Please design the pad on which a pool cleaner's foot slides over a vinyl liner. The floor is z = 0, and everything is round the foot's upright axis.

The foot's rim is at z 8. Outside it has a 74 mm lip up to z 9.8, then a 70 mm hub. Inside the rim is a bore of 65.6 mm that narrows slightly upward and ends at a roof at z 14.5. A skirt with a 71.2 mm hole turns on the hub just above you, its underside at z 11.6 out to 42 mm from the axis, then sloping down to z 9.8 at 47 mm; its runners start 55 mm from the axis.

6,000 l/h must pass inward through the pad, with 3 mm grit. If the liner seals the foot, 0.3 bar presses it down with about 100 N. The owner changes the pad by hand. Chlorinated water; 30,000 a year.

A pad that slides on liner and is changed by hand should be soft and need no fasteners: injection-moulded TPU.

Its lip has a 70.2 mm bore and stretches 5% over the foot's 74 mm lip on a lead-in. The lip is 1.4 mm thick and ends at z 11.2, which leaves the skirt 0.4 mm. A pilot 65.2 mm across enters the foot first, centres the pad and ties the inner ends of the lugs.

Eight notches, 20 mm wide at the top and 8 mm high, give 1,280 mm². The water runs through at 1.3 m/s, and 3 mm grit has room. They don't narrow inward, so nothing wedges halfway. The pad is the same all round in steps of 45 degrees and has no matching key, so it fits at any angle.

The lugs that remain touch the floor on about 300 mm², so 100 N gives 0.3 MPa. A groove from outside splits each lug partway into two ridges.

The part in build123d (millimetres):

```python
"""Foot pad."""

from functools import cache
from math import radians, tan
from build123d import *

WALL = 2.2
SLIP = 0.1  # play on each side of a seat that only locates
EASE = 0.3  # lead-in on small bores and pins
HUB_D = 70
FOOT_Z = 8
LIP_D, LIP_H, LIP_LEAD = 74, 1.8, 1.2
PAD_D, PAD_LIP_T, PAD_PILOT_T, PAD_PILOT_H = 82, 1.4, 2.2, 5
PAD_CHAMFER, PAD_DRAFT, PAD_PILOT_PLAY = 2, 3, 0.2
NOTCHES, NOTCH_WAY = 8, 20
TREAD_GAP, TREAD_GAP_R, TREAD_GAP_H = 2.6, 34.5, 6
BELL_R = HUB_D / 2 - WALL
FAR = 200


def slope(angle):
    return tan(radians(angle))


def turned(points):
    """A closed outline of radii and heights, to be revolved; a third number rounds that corner."""
    with BuildSketch(Plane.XZ) as outline:
        with BuildLine():
            Polyline(*[point[:2] for point in points], close=True)
        make_face()
        for radius, height, corner in (point for point in points if len(point) == 3):
            fillet(outline.vertices().sort_by_distance((radius, height, 0))[0], corner)
    return outline.sketch


def slab(width, at, draft):
    """All that lies within a width across the cleaner, which narrows upward by the draft."""
    with BuildPart() as part:
        with BuildSketch(Plane.YZ):
            low, high = (width / 2 + (at - z) * slope(draft) for z in (-FAR, FAR))
            Polygon((-low, -FAR), (low, -FAR), (high, FAR), (-high, FAR), align=None)
        extrude(amount=FAR, both=True)
    return part.part


@cache
def make_foot_pad():
    """A soft ring on lugs. The notches between them are as high as the foot's rim and don't narrow, and it fits at any angle."""
    groove, rim, pilot = FOOT_Z + LIP_H, PAD_D / 2, BELL_R - PAD_PILOT_PLAY
    top, hub, lip, bore = groove + PAD_LIP_T, HUB_D / 2 + SLIP, LIP_D / 2 + SLIP, pilot - PAD_PILOT_T
    notch = slab(NOTCH_WAY, FOOT_Z, PAD_DRAFT)
    with BuildPart() as ways:
        Box(2 * PAD_D, 2 * NOTCH_WAY, 2 * FOOT_Z)
        add(notch, mode=Mode.INTERSECT)
    with BuildPart() as part:
        lean = slope(PAD_DRAFT)
        revolve(turned([
            (bore + FOOT_Z * lean, 0), (rim - PAD_CHAMFER - FOOT_Z * lean, 0), (rim - (FOOT_Z - PAD_CHAMFER) * lean, PAD_CHAMFER), (rim, FOOT_Z), (rim - (top - FOOT_Z) * lean, top),
            # its lip rides over the foot's on a lead-in, and the skirt rests on it
            (hub + LIP_LEAD, top), (hub, groove + EASE + SLIP), (hub, groove), (lip, groove), (lip, FOOT_Z),
            # the pilot enters the foot first and ties the lugs' inner ends
            (pilot, FOOT_Z), (pilot - PAD_PILOT_H * lean, FOOT_Z + PAD_PILOT_H - 2 * EASE), (pilot - PAD_PILOT_H * lean - 2 * EASE, FOOT_Z + PAD_PILOT_H), (bore + PAD_PILOT_H * lean, FOOT_Z + PAD_PILOT_H), (bore, FOOT_Z),
        ]))
        with PolarLocations(0, NOTCHES // 2, 0, 180):
            add(ways, mode=Mode.SUBTRACT)
        # a groove parts each lug into two ridges
        with BuildSketch():
            with PolarLocations(rim, NOTCHES, 180 / NOTCHES):
                SlotOverall(2 * (rim - TREAD_GAP_R), TREAD_GAP)
        extrude(amount=TREAD_GAP_H, taper=PAD_DRAFT, mode=Mode.SUBTRACT)
    return part.part


result = make_foot_pad()
```
